- Closed hand of a small robot figure, fixed at the end of its left forearm. It must look like a fist with a thumb.
- Datum: elbow centre; x outward, y forward, z up.
- The forearm is two half shells that close round the part at y = 0. They leave a 9.2 mm square opening centred on x 1.6, with a ledge round it whose top is at z −21.2. Above the ledge there is free room up to z −17.5.
- The forearm's lower end curves between about z −27 and −30. Its front has a notch for the thumb, open below, which starts just behind the seam, at y −1.2; the notch's upper edge rises outward at 25° and passes 2.3 mm above (−4.6, −26), measured square to that edge. The notch ends 5.4 mm outward of that point, measured along the edge.
- Someone may pull the hand sideways with 30 N at z −34.9. It must neither turn nor come out.
- Handled often, in dry rooms; 60,000 a year.

The forearm closes round the wrist, so the fist needs no fastener of its own. A 9 mm square neck cannot turn in its opening, and an 11 mm square head, about 1.4 mm thick, sits on the ledge.

The pull acts about 14 mm below the ledge: 30 x 14 = 420 N·mm. The neck is hollow with walls of about 1.6 mm and sees 4 MPa, so ordinary ABS is ample. Black ABS needs no paint that handling could rub off.

The part is injection moulded. A solid neck would sink and cool slowly, so one slide enters from the top and cores it down into the palm. The neck has draft both ways from the seam.

The middle fingers are one block 7.2 mm wide. A slightly smaller finger on each side brings the fist to about 14.4 mm, and the steps between them draw the fingers without extra pieces. The thumb is moulded on and lies in the forearm's notch.

CAD program (FreeCAD, mm):

```python
"""Left fist. It is drawn as a right one, with x outward, and mirrored at the end: in the result, outward is -x."""

import math
import FreeCAD as App
import Part
from FreeCAD import Vector

THIN = 1.5  # limbs and inner parts
SKIN_DRAFT = 1.5
DRAFT = 0.6  # ribs, bosses and cores
SECTIONS = 16  # of a sculpted shell, from its seam to its crown
FIST = [(8.2, -29.3, 0.8), (7, -34.9, 2), (4.2, -36.6, 2), (-2.8, -36, 3), (-6.6, -33.3, 1.5), (-6.4, -30.3, 0.8), (2, -27.5, 9)]
FINGER_W = 3.6
THUMB_AT, THUMB_L, THUMB_W, THUMB_ANGLE, THUMB_Y = (-4.6, -26), 10.4, 4.2, 25, (-1, 9)
WRIST_X, WRIST_W, WRIST_TOP = 1.6, 9, -19.6
UPRIGHT = App.Rotation(Vector(1, 0, 0), 90)  # from XY to XZ


def slope(degrees):
    return math.tan(math.radians(degrees))


def contour(corners, inset=0):
    """A closed wire in XY through corners (x, y, radius), its rounded corners moved inward by inset."""
    points = [Vector(x, y, 0) for x, y, radius in corners]
    bends = []
    for i, corner in enumerate(points):
        radius = corners[i][2]
        if not radius:
            bends.append([corner])
            continue
        back = (points[i - 1] - corner).normalize()
        ahead = (points[(i + 1) % len(points)] - corner).normalize()
        inward = (back + ahead).normalize()
        half = back.getAngle(ahead) / 2
        center = corner + inward * (radius / math.sin(half))
        reach = radius / math.tan(half)
        scale = (radius - inset) / radius
        bends.append([
            center + (corner + back * reach - center) * scale,
            center - inward * (radius - inset),
            center + (corner + ahead * reach - center) * scale,
        ])
    edges = []
    for bend, following in zip(bends, bends[1:] + bends[:1]):
        edges.append(Part.LineSegment(bend[-1], following[0]).toShape())
        if len(following) == 3:
            edges.append(Part.Arc(*following).toShape())
    return Part.Wire(edges)


def placed(shape, at, rotation):
    return shape.transformed(App.Placement(at, rotation).toMatrix())


def pillow(corners, depth, full, pole, inset, sag, count=64):
    """Half a body: its outline in XZ shrinks toward the pole as it rises to y = depth. full: how square it is along x and z (2 is an ellipse).
    sag: the bow, from middle to side, of its lower and upper edge, which all sections keep."""
    outline = Part.Wire(Part.Face(contour(corners)).OuterWire.OrderedEdges)
    wire = outline.makeOffset2D(-inset)
    points, box = wire.discretize(Number=count + 1)[:count], wire.BoundBox
    depth -= math.copysign(inset, depth)
    reach = (min(box.XMax - pole[0], pole[0] - box.XMin), min(box.YMax - pole[1], pole[1] - box.YMin))

    def shrink(t):
        return [(1 - (0.995 * t) ** n) ** (1 / n) * (1 - t * abs(depth) * slope(SKIN_DRAFT) / max(r, 6)) for n, r in zip(full, reach)]

    heights = [math.sin(k * math.pi / 1200) ** 0.8 for k in range(601)]
    profile = [Vector(t * depth, shrink(t)[0] * box.XLength / 2, shrink(t)[1] * box.YLength / 2) for t in heights]
    run = [0]
    for a, b in zip(profile, profile[1:]):
        run.append(run[-1] + (b - a).Length)
    sections = []
    for k in range(SECTIONS):
        t = [h for h, r in zip(heights, run) if r <= run[-1] * k / (SECTIONS - 1) + 1e-6][-1]
        fx, fz = shrink(t)
        ring = []
        for p in points:
            u, v = (p.x - pole[0]) / reach[0], (p.y - box.YMin) / box.YLength
            bow = (sag[0] + (sag[1] - sag[0]) * v) * u * u
            ring.append(Vector(pole[0] + (p.x - pole[0]) * fx, t * depth, pole[1] + (p.y - bow - pole[1]) * fz + bow * fx * fx))
        curve = Part.BSplineCurve()
        curve.interpolate(Points=ring, PeriodicFlag=True, Parameters=[float(i) for i in range(count + 1)])
        sections.append(Part.Wire([curve.toShape()]))
    return Part.makeLoft(sections, True, False, False, 8)


def blade(u, v, start, end, draft=DRAFT, radius=0):
    """A rib or core blade along y or z, u by v at start (u along x), that widens toward end by its draft."""
    way = Vector(*end) - Vector(*start)
    rotation = App.Rotation(Vector(0, 0, 1), way)
    sections = []
    for at, more in ((start, 0), (end, way.Length * slope(draft))):
        corners = [(sx * (u / 2 + more), sy * (v / 2 + more), radius and radius + more) for sx, sy in ((1, 1), (-1, 1), (-1, -1), (1, -1))]
        sections.append(placed(contour(corners), Vector(*at), rotation))
    return Part.makeLoft(sections, True, True)


def middle_fingers():
    inset = FINGER_W * slope(SKIN_DRAFT)
    sections = [placed(contour(FIST, more), Vector(0, y, 0), UPRIGHT) for y, more in ((-FINGER_W, inset), (0, 0), (FINGER_W, inset))]
    return Part.makeLoft(sections, True, True)


def thumb():
    corners = [(sx * THUMB_L / 2, sy * THUMB_W / 2, 1) for sx, sy in ((1, 1), (-1, 1), (-1, -1), (1, -1))]
    rotation = UPRIGHT * App.Rotation(Vector(0, 0, 1), THUMB_ANGLE)
    sections = []
    for y in THUMB_Y:
        inset = (y - THUMB_Y[0]) * slope(DRAFT)
        sections.append(placed(contour(corners, inset), Vector(THUMB_AT[0], y, THUMB_AT[1]), rotation))
    bar = Part.makeLoft(sections, True, True)
    return bar.makeFillet(0.8, [e for e in bar.Edges if e.CenterOfMass.y > THUMB_Y[1] - 0.01])


def wrist():
    """The square neck of the fist, with draft both ways from the seam."""
    half, deep = WRIST_W / 2, WRIST_W / 2
    lean = deep * slope(1)
    corners = [(half, 0), (half - lean, deep), (lean - half, deep), (-half, 0), (lean - half, -deep), (half - lean, -deep)]
    points = [Vector(WRIST_X + x, y, -31) for x, y in corners]
    return Part.Face(Part.makePolygon(points + points[:1])).extrude(Vector(0, 0, 31 + WRIST_TOP))


def fist_core():
    return blade(WRIST_W - 2 * THIN - 0.4, WRIST_W - 2 * THIN - 0.4, (WRIST_X, 0, -33.8), (WRIST_X, 0, WRIST_TOP + 4), radius=1)


def make_right_fist():
    fist = middle_fingers()
    bodies = []
    for side in (1, -1):  # and the shorter ones beside them
        bodies.append(pillow(FIST, side * (2 * FINGER_W + 0.4), (7, 6), (1, -31.5), 0.4, (-2, -2), count=40))
    bodies += [wrist(), thumb()]
    for side in (1, -1):  # head of the wrist
        z = WRIST_TOP - THIN / 2
        bodies.append(blade(WRIST_W + 2, THIN - 0.1, (WRIST_X, side * (WRIST_W / 2 + 1), z), (WRIST_X, 0, z), 0.5))
    for body in bodies:
        fist = fist.fuse(body).removeSplitter()
    return fist.cut(fist_core()).removeSplitter()


piece = make_right_fist()

result = piece.mirror(Vector(0, 0, 0), Vector(1, 0, 0))
Part.show(result)
```
